Foot for a monitor post, hidden inside a sheet-metal beam.

- Datum: the post's axis, and the underside of the beam's 2 mm top sheet (z = 0, up positive).
- The post is a tube of 30 mm diameter. It enters through the top sheet and ends at z = -46. A 7 mm cable leaves it downward.
- The beam's end sheet, 2 mm thick, has its inner face 20 mm to the left of the axis. Two M5 x 12 button screws come through it, 21 mm behind the axis, at z = -31 and -52.
- The beam's rear lip is 33 mm behind the axis.
- The post must be lockable from the right, inside the beam.
- Load: a 2.5 kg monitor, and a 100 N pull by hand at its top edge, 357 mm above the top sheet's underside.
- 200 a year.

A hand on the monitor matters more than its weight. About the middle of the seat the pull gives 100 x 380 = 38 N m. A seat 46 mm deep turns that into a pair of forces of roughly 1200 N, which a solid block takes without trouble. The two M5 screws, 21 mm apart, take 100 x 398 / 21 = 1900 N each across their shanks.

I saw the block from 6061-T6 bar and mill it to 42 x 51 x 60 mm, then anodise it. The bore is 30.05 mm with a lead-in at the top. It stops on a 14 mm floor, so the post's height is set by itself, and a 20 mm hole in that floor lets the cable through.

The block extends 29 mm behind the axis, because the upper M5 thread must pass beside the bore; its hole ends 7 mm short of the axis, so 5.1 mm of metal remains between them. An M6 set screw in the 7 mm right wall clamps the post.

The part in OpenSCAD (millimetres):

```openscad
/* Post socket. Drawn where it stands in the machine: the post's axis is at x = -378, y = 785, and the top sheet's underside at z = 446; x runs right, y back, z up. */

$fn = 96;
eps = 0.01;

LEAD_IN = 0.5;
HALF = 400;
BEAM_TOP = 448;
BEAM_T = 2;
POST = [-378, 785];
POST_D = 30;
POST_Z = [400, 700];

// Button screws M5x12, from the left
SOCKET_D = 5;
SOCKET_PITCH = 0.8;
SOCKET_L = 12;
S_SOCKET = [for (z = [394, 415]) [-HALF, 806, z]];

// Set screw M6x8, from the right
POST_SCREW_D = 6;
POST_SCREW_L = 8;
S_POST = [POST[0] + POST_D / 2 + POST_SCREW_L, POST[1], POST_Z[0] + 22];

module block(x0, x1, y0, y1, z0, z1) {
    translate([x0, y0, z0]) cube([x1 - x0, y1 - y0, z1 - z0]);
}

module bore(spot, d, a, b) {
    translate([spot[0], spot[1], a]) cylinder(d = d, h = b - a);
}

// A bore that something fits into, with a lead-in at the mouth.
module seat(spot, d, mouth, end) {
    bore(spot, d, end, mouth + eps);
    translate([spot[0], spot[1], mouth - LEAD_IN])
        cylinder(r1 = d / 2, r2 = d / 2 + LEAD_IN + eps, h = LEAD_IN + eps);
}

// Thread at its major diameter: blind with a deeper core hole.
module tap_hole(d, pitch, length) {
    thread = length + 1;
    core = thread + 2.5 * pitch;
    rotate([0, 90, 0]) {
        cylinder(d = d, h = thread);
        cylinder(d = d - pitch, h = core);
    }
}

// Thread for a set screw, open from outside the part into the post's seat.
module set_screw_hole(d, length) {
    clear = 8;
    thread = length + 2;
    translate([clear, 0, 0]) rotate([0, -90, 0])
        cylinder(d = d, h = clear + thread);
}

module post_socket() {
    difference() {
        block(BEAM_T - HALF, POST[0] + 22, POST[1] - 22, POST[1] + 29, POST_Z[0] - 14, BEAM_TOP - BEAM_T);
        bore(POST, 20, POST_Z[0] - 14 - eps, POST_Z[0] + eps);
        seat(POST, POST_D + 0.05, BEAM_TOP - BEAM_T, POST_Z[0]);
        for (p = S_SOCKET)
            translate(p) tap_hole(SOCKET_D, SOCKET_PITCH, SOCKET_L);
        translate(S_POST) set_screw_hole(POST_SCREW_D, POST_SCREW_L);
    }
}

post_socket();
```
